In a robot joint this part sits between reducer and motor, centres them on each other, holds the shaft's front bearing and keeps the reducer's grease out of the motor. Take z from the reducer's clamping face, positive towards the motor. The reducer has a recess 80 mm across and 3.6 deep, whose thin floor flexes and has a 61.6 mm opening; the motor case has a 70.05 mm bore, with windings from z 6.5. The shaft needs a 30 × 42 × 7 bearing at z −2 to 5 and a 28 × 40 × 5 lip seal at z −8 to −3. Twelve M4 screws on a 102 mm circle pass through the whole stack. Volume is 900 a year.

All the working surfaces are concentric, so I turn the part from hollow 6061 bar and drill twelve 4.5 mm holes afterwards.

A spigot on each face does the centring. The one in the reducer is 79.96 mm across and 2.5 long, which leaves 1.1 mm for the flexing floor. The other enters the motor case by 3 mm and stays 1.5 mm clear of the windings. Between them the clamped rim is only 2 mm thick, which keeps the joint short.

The bearing seat is 42.03 mm, for retaining compound, and ends at a 38 mm lip that touches only the outer ring. The seal sits on the lip's other side, in a 48 mm hub that passes through the reducer's opening.

An 85 × 1.5 O-ring closes the outer path for grease. Its groove is 1.15 mm deep, a squeeze of 23%. The 0.85 mm left behind it is backed by the motor case.

The part in CadQuery (millimetres):

```python
"""Large front flange. The reducer's clamping face lies at z = -23 here, not at 0; +z points to the motor."""

import cadquery as cq

SLIP = 0.02  # off the radius of a spigot
RETAINED = 0.015  # on the radius of a seat that retaining compound fills
LEAD = 0.5  # lead-in chamfer
BREAK = 0.3  # broken edge
CLEAR = {2: 2.4, 2.5: 2.9, 3: 3.4, 4: 4.5, 5: 5.5, 6: 6.6, 8: 9}
DIAPHRAGM, DIAPHRAGM_ROOM = 0.4, 1.1  # of the flexspline, and the room behind it
FACE_GROOVE = {1: (1.5, 0.75), 1.5: (2, 1.15)}  # an O-ring's cord: width and depth of its groove in a face

gear_r = 55  # size 25 hat reducer: 110 across, screws on 102
hat_z, gear_z, hat_r = -27, -23, 40
bolt_d, bolt_r, bolt_count = 4, 51, 12
case_z = -21  # motor case
front_top = -18  # the front flange's spigot ends here, in the case
stator_r = 35
bearing = (30, 42, 7)
seal_r, seal_h, hub_r = 20, 5, 24  # lip seal 28 x 40 x 5
hat_seal = (85, 1.5)  # O-ring on the reducer's face, inside its screws

# sizes that follow from those above
journal_r, bearing_r, bearing_h = bearing[0] / 2, bearing[1] / 2, bearing[2]
lip_r = bearing_r - (bearing_r - journal_r) / 3  # shoulders touch one ring only
spigot_z = hat_z + DIAPHRAGM + DIAPHRAGM_ROOM  # the front flange's spigot ends here, in the flexspline
front_bearing_z = front_top - bearing_h
seal_z = front_bearing_z - 1 - seal_h
hub_z = seal_z - 1.5
seal_top, seat = seal_z + seal_h, bearing_r + RETAINED
spigot_r = hat_r - SLIP

# Half the section, through (radius, z)
flange = (
    cq.Workplane("XZ")
    .polyline([
        (seal_r, hub_z + LEAD), (seal_r + LEAD, hub_z),
        (hub_r - LEAD, hub_z), (hub_r, hub_z + LEAD),
        (hub_r, spigot_z),
        (spigot_r - BREAK, spigot_z), (spigot_r, spigot_z + BREAK),
        (spigot_r, gear_z),
        (gear_r - BREAK, gear_z), (gear_r, gear_z + BREAK),
        (gear_r, case_z - BREAK), (gear_r - BREAK, case_z),
        (stator_r, case_z),
        (stator_r, front_top - BREAK), (stator_r - BREAK, front_top),
        (seat + BREAK, front_top), (seat, front_top - BREAK),
        (seat, front_bearing_z),
        (lip_r, front_bearing_z),
        (lip_r, seal_top),
        (seal_r, seal_top),
    ])
    .close()
    .revolve(360, (0, 0), (0, 1))
)

# The groove of an O-ring. The ring lies against its outer wall.
outer, (wide, deep) = hat_seal[0] / 2 + hat_seal[1], FACE_GROOVE[hat_seal[1]]
groove = (
    cq.Workplane("XY", origin=(0, 0, gear_z))
    .circle(outer)
    .circle(outer - wide)
    .extrude(deep)
)

# The holes by which reducer, front flange and motor case are screwed to the housing
bolt_holes = (
    cq.Workplane("XY", origin=(0, 0, gear_z))
    .polarArray(bolt_r, 0, 360, bolt_count)
    .circle(CLEAR[bolt_d] / 2)
    .extrude(case_z - gear_z)
)

result = flange.cut(groove).cut(bolt_holes)
```
